- Sets the height of a rotary table's main bearing, and with it the backlash of the bevel wheel that hangs from the bearing.
- Lies on a flat aluminium ledge, 138 mm inside, at the foot of a 165 mm bore.
- Carries the bearing's outer ring, 165 mm outside and 134 mm inside.
- Ten M5 screws on a 148 mm circle pass through it and clamp the ring down.
- The space is 1 mm nominal. Each table needs its own value, held within 0.005 mm.
- Load through the ring: 13.5 kN down and 1,420 N m of tilt.
- Greased, enclosed. A fitter may have to change it after years of use.
- 500 a year.

One flat ring does this, cut by laser from hard spring steel strip and ground on both faces to the thickness that the gear check asks for. A stack of thin foils would avoid grinding, but would add faces that settle, and 0.005 mm leaves nothing for that.

It is 139 mm inside and 164 mm outside, so it drops into the bore with 0.5 mm all round and stays clear of the ledge's inner edge. Ten 5.5 mm holes let the bearing's screws through, and these also keep it in place.

Strength decides nothing here. The ring has about 5,700 mm² of face, so 13.5 kN presses with 2.4 MPa, and the tilt adds about 7 at one side. The ten screws press harder: at about 7 kN each they add 12 MPa, which keeps the joint closed under the tilt. Some 22 MPa in all is still little for the aluminium ledge. What counts is flatness and a hard surface that does not bed in. At 1 mm it is stiff enough to handle and grind.

The model, in CadQuery:

```python
"""Wheel shim."""

import cadquery as cq

CLEARANCE = {3: 3.4, 4: 4.5, 5: 5.5, 6: 6.6, 8: 9, 10: 11}
MAIN_BEARING = {"bore": 80, "outside": 165, "width": 22}
OUTER_CIRCLE = 148
RACE_HOLES = 10
CAVITY = 138
OUTER_TAP = {"size": 5, "thread": 14, "drilled": 16}  # depths of the thread and of the core hole
WHEEL_SHIM, WHEEL_SHIM_PLAY = 1, 1  # under the main bearing; ground within 0.005 to the size that gives the backlash


def make_wheel_shim():
    """It sets the height of bearing, spindle and wheel. Once the table flange and the seal pressed in above the bearing are out, these lift out as one, with no bearing or wheel pulled off the spindle."""
    return (
        cq.Workplane("XY")
        .circle((MAIN_BEARING["outside"] - WHEEL_SHIM_PLAY) / 2)
        .circle((CAVITY + WHEEL_SHIM_PLAY) / 2)
        .polarArray(OUTER_CIRCLE / 2, 0, 360, RACE_HOLES)
        .circle(CLEARANCE[OUTER_TAP["size"]] / 2)
        .extrude(WHEEL_SHIM)
    )


result = make_wheel_shim()
```
